A drilled passage in a brass pressure gauge body has to be closed for good at its outer end, against water or air at up to 1.75 MPa and 60 °C. The passage is 2.5 mm in diameter with a 90 degree countersink, 3.6 mm wide at the face; a side port opens into it 2.5 mm below that face and must stay free, and the gauge's case wall passes 1.5 mm outside the face. The yearly need is 200,000, one per gauge, and another joint on the body is soft soldered in any case.

Pressure pushes the plug outward with 1.75 x 4.9 = 8.6 N, so the joint and not the countersink has to hold it. Soft solder does this easily: the straight shank alone offers about 9 mm², which gives about 1 MPa of shear.

The shank is 2.4 mm in diameter, leaving 0.05 mm all round for solder to creep into. It ends 1.9 mm below the face, short of the side port. A 45 degree cone sits in the countersink, sets the depth and adds soldered area. The head stands out 0.4 mm, which leaves 1.1 mm to the case. Brass C260 solders well and heads without cracking; cold heading makes the shape from wire with almost no waste.

The part in OpenSCAD (millimetres):

```openscad
// Plug, drawn head down: z = 0 is the body's face, and z grows into the passage.

$fn = 96;

PASSAGE_D = 2.5;
PLUG_SEAT = 3.6;
PLUG_L = 1.9;
SOLDER_GAP = 0.1;
PLUG_D = PASSAGE_D - SOLDER_GAP;
PLUG = [
    [PLUG_SEAT, -0.4],
    [PLUG_SEAT, 0],
    [PLUG_D, (PLUG_SEAT - PLUG_D) / 2],
    [PLUG_D, PLUG_L - 0.1],
    [PLUG_D - 0.2, PLUG_L]
];

module plug() {
    rotate_extrude()
        polygon(concat(
            [[0, PLUG[0][1]]],
            [for (p = PLUG) [p[0] / 2, p[1]]],
            [[0, PLUG_L]]
        ));
}

plug();
```
